- Hinge for a small sprung latch with two arms, which swings about 8°.
- Datum: the latch's mid-plane, along the hinge axis.
- Latch arms: 1.2 mm thick, inner faces at ±6.5 mm. The upper has a 3.5 mm hole. The lower has a 2.6 mm hole, countersunk at 90° to 3.8 mm on its outer face.
- Bracket lugs: from 4.7 to 6.2 mm on both sides, with 4.1 mm holes.
- A torsion spring between the lugs, 4.2 mm inside, goes round the hinge.
- Load: about 30 N from the spring. Pulls on the latch are taken elsewhere, so the hinge must stay loose in the lugs.
- 50,000 a year; indoor air.

The pin turns with the latch and runs in the lugs, so it is fixed at one arm only. Its 2.5 mm tail is set flush in the lower arm's countersink. The step up to 3.3 mm seats on that arm's inner face, so setting the tail can't squeeze the arms together.

At 3.3 mm the shank passes the upper arm's 3.5 mm hole, and keeps 0.8 mm of play in the lugs, as the brief wants. The spring's 30 N at mid-span, with the lugs 10.9 mm apart, bends it to about 23 MPa.

From the step to the head is 14.35 mm against 14.2 mm of latch, which leaves 0.15 mm free. The head is 5.5 mm across and 0.8 mm high. Extruding the tail and upsetting the head in C10C gives all this without cutting; zinc follows.

The model, in CadQuery:

```python
"""Pivot pin as set, head up. z = 0 is the lower arm's outer face, 7.7 mm below the latch's mid-plane."""

import cadquery as cq

SMALL_D = 2.5
RIVET_PLAY = 0.1
SINK_DEPTH = 0.6
HEAD_EDGE = 0.2
BRACKET_T = 1.5
PIVOT_D = 3.3
PIVOT_HEAD_D = 5.5
PIVOT_HEAD_H = 0.8
LATCH_T = 1.2
LATCH_PLAY = 0.3
FRONT_LUG_Z = 4.7
FRONT_ARM_Z = FRONT_LUG_Z + BRACKET_T + LATCH_PLAY


def flush(d, z=0, way=1):
    """A rivet's end as it fills its countersink in the face at z."""
    depth = SINK_DEPTH + RIVET_PLAY / 2
    return [(d / 2 + depth, z), (d / 2, z + way * depth)][::way]


def headed(shank, d, z, h):
    return [(shank / 2, z), (d / 2, z), (d / 2, z + h - HEAD_EDGE), (d / 2 - HEAD_EDGE, z + h)]


def shouldered(tail, grip, shoulder, length, d, h):
    """A shoulder rivet, set flush in a sheet as thick as the grip."""
    return flush(tail) + [(tail / 2, grip), (shoulder / 2, grip)] + headed(shoulder, d, length, h)


def pivot(length):
    return shouldered(SMALL_D, LATCH_T, PIVOT_D, length, PIVOT_HEAD_D, PIVOT_HEAD_H)


PIVOT_PIN = pivot(2 * (FRONT_ARM_Z + LATCH_T) + LATCH_PLAY / 2)
profile = PIVOT_PIN

result = (
    cq.Workplane("XZ")
    .polyline([(0, profile[0][1]), *profile, (0, profile[-1][1])])
    .close()
    .revolve(360, (0, 0, 0), (0, 1, 0))
)
```
